The upper arm of a desktop robot needs its beam, between shoulder and elbow axes that are 182 mm apart.

- The clamp at the shoulder takes a round beam of 15 mm, whose end lies 16.5 from the shoulder axis.
- The elbow's clamp takes the same 15 mm; there the end lies 12 from the elbow axis.
- In each clamp a 3 mm spring pin, parallel to the two axes, enters the beam 7 mm from its end. The pins set the beam's length and keep the two clamps in line.
- A flat lead of three 1.2 mm wires runs inside from end to end and is pulled through at assembly.
- Bending: up to 1.33 N m in the arm's plane of motion. Weight counts, as the shoulder motor lifts it.
- 200 a year, indoors.

Stock aluminium tube, 15 × 1, fits both clamps and leaves a 13 mm bore for the lead. It is sawn to 182 − 16.5 − 12 = 153.5 mm.

Bending gives 1.33 N m / 144 mm³ = 9 MPa, far below what 6063-T6 stands, so a 1 mm wall is ample and keeps the arm light.

The two 3 mm holes are drilled in line through both walls, 7 mm from the ends. They run parallel to the joint axes, which puts them on the neutral line of the bending, where they weaken the tube least. The inner edges of both ends are chamfered by 0.3 so that they don't cut the lead. The drill leaves burrs in the bore round the pin holes, which could cut it too; they are scraped off from the tube's ends before the lead is pulled through.

CAD program (OpenSCAD, mm):

```openscad
// Upper arm tube.

$fn = 96;

UPPER_ARM = 182;
TUBE_PIN_D = 3;
TUBE_PIN_AT = 7;
TUBE_D = 15;
TUBE_WALL = 1;
TUBE_DEBURR = 0.3;
TUBE_START = 16.5;  // the upper arm tube stops short of the hub, and the servo lead comes out there
TUBE_STOP = 12;
UPPER_TUBE_L = UPPER_ARM - TUBE_START - TUBE_STOP;
UPPER_TUBE_HOLES = [TUBE_PIN_AT, UPPER_TUBE_L - TUBE_PIN_AT];
eps = 0.01;

module tube(length) {
    outer = TUBE_D / 2;
    inner = outer - TUBE_WALL;
    rotate([90, 0, 90])
        rotate_extrude()
            polygon([
                [outer, 0],
                [outer, length],
                [inner + TUBE_DEBURR, length],  // the servo lead passes these edges
                [inner, length - TUBE_DEBURR],
                [inner, TUBE_DEBURR],
                [inner + TUBE_DEBURR, 0]
            ]);
}

difference() {
    tube(UPPER_TUBE_L);
    for (x = UPPER_TUBE_HOLES)  // drilled in line, under the clamps, for their pins
        translate([x, 0, 0])
            cylinder(d = TUBE_PIN_D, h = TUBE_D + 2 * eps, center = true);
}
```
